To reach the coolant filler's hatch on the roof of our containerized generator set, people climb a ladder that is sunk into the side wall. Please design its rung.

The ladder stands in an upright steel well, 434 mm wide between its sides and 97 mm deep from the wall's outer face to its back. Each rung spans from side to side. Leave at least 60 mm behind it for the toe of a boot, and let nothing stand out of the wall, because the container travels by truck. The rungs follow each other at 295 mm.

Count on a heavy person with tools, 1.5 kN, standing on the middle of one rung. The ladder is out in the rain all year, and boots will be wet. There are eight rungs in a set, so we need 960 a year.

The well leaves 97 - 60 = 37 mm of depth for the rung. I use stock box section of S235, 30 x 30 x 2 mm, sawn to 434 mm. Set 2 mm behind the wall's face, it leaves 65 mm for the toe.

A square section gives the boot a flat tread, where a round tube would offer only a line. But on smooth paint a wet boot can slip, so I have the tread gritted. Once the rung is welded in, its top face gets a thick coat of epoxy paint, and sharp grit of 0.5 to 1 mm is strewn into it while it is wet, over the whole length and the 22 mm of flat between the rounded corners. The top coat then seals the grit in. Where boots wear it smooth, it has to be renewed. The rung's square-cut ends butt against the well's sides, and a weld all round also shuts the tube against water.

With 1.5 kN in the middle, and the ends taken as hinged, the moment is 1,500 x 434 / 4 = 163,000 N mm. The section modulus is 1,815 mm3, so the stress is 90 MPa against a yield of 235. A 20 x 20 x 2 mm tube has only 690 mm3 and would reach yield.

The model, in build123d:

```python
"""Ladder rung. x runs along it from its middle, y inward from its front, which lies 2 mm behind the wall's face, and z up from its mid-height. Its top face is gritted when it is painted."""

import math
from build123d import *

def row(first, step, count):
    return [first + step * k for k in range(count)]


def about(middle, step, count=2):
    return row(middle - step * (count - 1) / 2, step, count)


def span(bay):
    return bay[1] - bay[0]


POST_Y = 310
DOOR_BAY = 1075
CONTROL_BAY, RIGHT_DOOR_BAY, LEFT_DOOR_BAY = ((y, y + DOOR_BAY) for y in (POST_Y, 2900, 2810))
SLIM_PILLAR = 60
LADDER_BAY = (LEFT_DOOR_BAY[1] + SLIM_PILLAR, 4385)


def outline(*points):
    """A face through corners (u, v) or (u, v, radius)."""
    corners = [Vector(p[0], p[1]) for p in points]
    ends, edges = [], []
    for k, (point, here) in enumerate(zip(points, corners)):
        radius = point[2] if len(point) > 2 else 0
        if not radius:
            ends.append((here, here, None))
            continue
        back, on = (corners[k - 1] - here).normalized(), (corners[(k + 1) % len(corners)] - here).normalized()
        half = math.acos(back.dot(on)) / 2
        start, end = (here + way * (radius / math.tan(half)) for way in (back, on))
        crown = here + (back + on).normalized() * (radius / math.sin(half) - radius)
        ends.append((start, end, Edge.make_three_point_arc(start, crown, end)))
    for (_, end, arc), (start, _, _) in zip(ends, ends[1:] + ends[:1]):
        edges += [arc] if arc else []
        edges += [Edge.make_line(end, start)] if (start - end).length > 1e-6 else []
    return Face(Wire(edges))


def rect(u0, u1, v0, v1, radius=0):
    return outline((u0, v0, radius), (u1, v0, radius), (u1, v1, radius), (u0, v1, radius))


def pierced(face, holes):
    return Face(face.outer_wire(), [hole.outer_wire() for hole in holes])


def hollow(u0, u1, v0, v1, wall):
    """A cold-formed box section."""
    return pierced(rect(u0, u1, v0, v1, 2 * wall), [rect(u0 + wall, u1 - wall, v0 + wall, v1 - wall, wall)])


VIEWS = {"X": (Plane.YZ, Vector(1, 0, 0)), "Y": (Plane.XZ, Vector(0, 1, 0)), "Z": (Plane.XY, Vector(0, 0, 1))}


def pads(axis, starts, length, sketch, mode=Mode.ADD):
    """Extrudes one sketch or several along an axis, from each of the starts. A sketch is in (y, z) for X, (x, z) for Y and (x, y) for Z."""
    plane, way = VIEWS[axis]
    faces = [Pos(way * start) * (plane * face) for start in starts for face in (sketch if isinstance(sketch, list) else [sketch])]
    extrude(faces, amount=abs(length), dir=way * math.copysign(1, length), mode=mode)


def pad(axis, start, end, sketch, mode=Mode.ADD):
    pads(axis, [start], end - start, sketch, mode)


def stock(axis, start, end, sketch):
    """A piece of one section: a sawn length, a flat blank or a plain folding."""
    with BuildPart() as piece:
        pad(axis, start, end, sketch)
    return piece.part


result = stock('X', *about(0, span(LADDER_BAY) - 6), hollow(0, 30, -15, 15, 2))
```
